This is the load-carrying body of a small carriage that straddles a rail 9 mm wide and 6.5 mm high. Heights count from the rail's foot, sideways distances from its mid-plane.

- Table: on top at 10 high, four M3 screws, 15 across by 10 along, 3 mm of thread. Width 20 mm; one side is the reference.
- Balls: 2 mm, loaded rows at 4.9 out, 4.5 high, touching the rail at 45°. They return unloaded at 8.0 out, 3.73 high.
- End caps, both ends: M1.6 screws at 5 out, 8.2 high, entering 2.2 mm; tapered pins at 8.2 out, 8.2 high, 2 mm long and 1.43 mm thick at the block's face.

Keep it within 23 mm of length and at least 1.5 mm above the bed. It takes 2,000 N down or up, and 1,000 N sideways at the top. Grinding hours are scarce; we make 200,000 a year.

The raceways need a hard skin and the legs a tough core, which points to case-hardening steel. Metal injection moulding could core the two return bores, but it leaves a few per cent of pores, and under rolling balls a raceway pits from these. So the block is cut from drawn profile bar, whose section already has the tunnel and the raceways, with stock to grind on the raceways, the lands and the sides. The return bores are drilled to 2.2 mm: even at 10 s each, 400,000 bores take 1,100 hours a year, less than one shift on one spindle.

At 18.9 mm long, each raceway holds about nine loaded balls. They press at 45°, so 2,000 N down or up puts 2,000 / (18 × sin 45°) = 157 N on each. The raceways are Gothic arches of 1.08 mm radius, eased by 0.015 mm over the last 2 mm so that a ball takes its load gradually.

The table holes stop 4.6 mm down, drill point included, which leaves at least 0.57 mm of steel over the return bores. The tunnel is 9.7 mm wide and 6.9 mm high, clear of the rail by 0.35 and 0.4 mm. A strip 0.4 mm lower along the top leaves two lands to grind instead of the whole face. A fine vee groove marks one side as the reference.

CAD program (CadQuery, mm):

```python
"""Block."""

from math import cos, radians, sin, sqrt
import cadquery as cq

BALL_D, BALL_Y, BALL_Z = 2, 4.9, 4.5  # the balls are graded in micrometres to take up the play
ARCH_R, CONTACT_ANGLE = 0.54 * BALL_D, 45  # Gothic arch with four contacts a ball
ARCH_DY = (ARCH_R - BALL_D / 2) * cos(radians(CONTACT_ANGLE))
ARCH_DZ = (ARCH_R - BALL_D / 2) * sin(radians(CONTACT_ANGLE))
TURN_R = 1.6
RETURN_D = 2.2
LOOP_SLOPE = 14
TURN_Y, TURN_Z = BALL_Y + TURN_R * cos(radians(LOOP_SLOPE)), BALL_Z - TURN_R * sin(radians(LOOP_SLOPE))
RETURN_Y, RETURN_Z = 2 * TURN_Y - BALL_Y, 2 * TURN_Z - BALL_Z
MOUTH_D, ENTRY_ANGLE = 2.4, 60  # lead-in at the ends of the bores and raceways
CROWN, CROWN_L = 0.015, 2  # the block's raceways ease off at each end, so that a ball takes its load gradually
BLOCK_L, BLOCK_W, BLOCK_BOTTOM, BLOCK_TOP, BLOCK_CHAMFER = 18.9, 20, 2, 10, 0.5
TUNNEL_W, TUNNEL_TOP, TUNNEL_R = 9.7, 6.9, 0.6  # the legs reach over half of each ball
RECESS_W, RECESS_DEPTH = 9.8, 0.4
MARK_Z, MARK_W = 5.8, 0.5  # vee groove along the reference side
MOUNT_D, MOUNT_ALONG, MOUNT_ACROSS, MOUNT_MOUTH_D = 3, 10, 15, 3.3  # M3
MOUNT_TAP_DEPTH, MOUNT_CORE_D, MOUNT_CORE_DEPTH = 3.8, 2.5, 4.6  # full thread for 3, then the tap's lead
END_TAP_DEPTH, END_CORE_D, END_CORE_DEPTH = 3.2, 1.25, 3.8  # full thread for 2.6; the screws enter by 2.2
PIN_HOLE_D, PIN_HOLE_DEPTH, PIN_MOUTH_D, PIN_SPAN = 1.5, 2.2, 1.8, 16.4  # locates the caps
OIL_Z = 8.2
SCREW_SPAN = 10
SCREW_Z = OIL_Z
SCREW_D = 1.6
END_FACES = [cq.Plane((end * BLOCK_L / 2, 0, 0), (0, end, 0), (end, 0, 0)) for end in (1, -1)]


def pair(span, height):
    """Two places of a cross-section, one on each side of the rail."""
    return [(-span / 2, height), (span / 2, height)]


def raceway(workplane, side, stock=0):
    """The Gothic arch on one side (-1 or 1), pointing into the block."""
    radius = ARCH_R - stock
    middle = BALL_Y - ARCH_DY
    half_width = sqrt(radius**2 - ARCH_DZ**2)
    rise = radius - ARCH_DZ
    inner = (side * (middle - half_width), BALL_Z)
    outer = (side * (middle + half_width), BALL_Z)
    return (
        workplane.moveTo(*inner)
        .threePointArc((side * middle, BALL_Z + rise), outer)
        .threePointArc((side * middle, BALL_Z - rise), inner)
        .close()
    )


block = (
    cq.Workplane("XY", origin=(0, 0, BLOCK_BOTTOM))
    .box(BLOCK_L, BLOCK_W, BLOCK_TOP - BLOCK_BOTTOM, centered=(True, True, False))
    .edges("|X")
    .chamfer(BLOCK_CHAMFER)
)
tunnel = cq.Workplane("XY").box(BLOCK_L, TUNNEL_W, 2 * TUNNEL_TOP).edges("|X").fillet(TUNNEL_R)
recess = (
    cq.Workplane("YZ")
    .polyline([
        (-RECESS_W / 2, BLOCK_TOP - RECESS_DEPTH),
        (RECESS_W / 2, BLOCK_TOP - RECESS_DEPTH),
        (RECESS_W / 2 + 2 * RECESS_DEPTH, BLOCK_TOP + RECESS_DEPTH),
        (-RECESS_W / 2 - 2 * RECESS_DEPTH, BLOCK_TOP + RECESS_DEPTH),
    ])
    .close()
    .extrude(BLOCK_L / 2, both=True)
)
mark = (
    cq.Workplane("YZ")
    .center(-BLOCK_W / 2 - MARK_W / 2, MARK_Z)
    .polygon(4, 2 * MARK_W)
    .extrude(BLOCK_L / 2, both=True)
)
block = block.cut(tunnel).cut(recess).cut(mark)
for side in (-1, 1):
    block = block.cut(raceway(cq.Workplane("YZ"), side).extrude(BLOCK_L / 2, both=True))

# Crowning at both ends of the raceways
for face in END_FACES:
    for side in (-1, 1):
        crowned = raceway(cq.Workplane(face), side, -CROWN).workplane(offset=-CROWN_L)
        block = block.cut(raceway(crowned, side).loft(ruled=True, combine=False))

block = (
    block.copyWorkplane(cq.Workplane("XY", origin=(0, 0, BLOCK_TOP)))
    .rarray(MOUNT_ALONG, MOUNT_ACROSS, 2, 2)
    .cskHole(MOUNT_D, MOUNT_MOUTH_D, 90, MOUNT_TAP_DEPTH)
    .rarray(MOUNT_ALONG, MOUNT_ACROSS, 2, 2)
    .hole(MOUNT_CORE_D, MOUNT_CORE_DEPTH)
)
for face in END_FACES:
    block = (
        block.copyWorkplane(cq.Workplane(face))
        .pushPoints(pair(2 * RETURN_Y, RETURN_Z))
        .cskHole(RETURN_D, MOUTH_D, 90, BLOCK_L / 2)
        .pushPoints(pair(2 * BALL_Y, BALL_Z))
        .cskHole(BALL_D / 2, MOUTH_D, ENTRY_ANGLE, BALL_D)
        .pushPoints(pair(SCREW_SPAN, SCREW_Z))
        .hole(SCREW_D, END_TAP_DEPTH)
        .pushPoints(pair(SCREW_SPAN, SCREW_Z))
        .hole(END_CORE_D, END_CORE_DEPTH)
        .pushPoints(pair(PIN_SPAN, SCREW_Z))
        .cskHole(PIN_HOLE_D, PIN_MOUTH_D, 90, PIN_HOLE_DEPTH)
    )

result = block
```
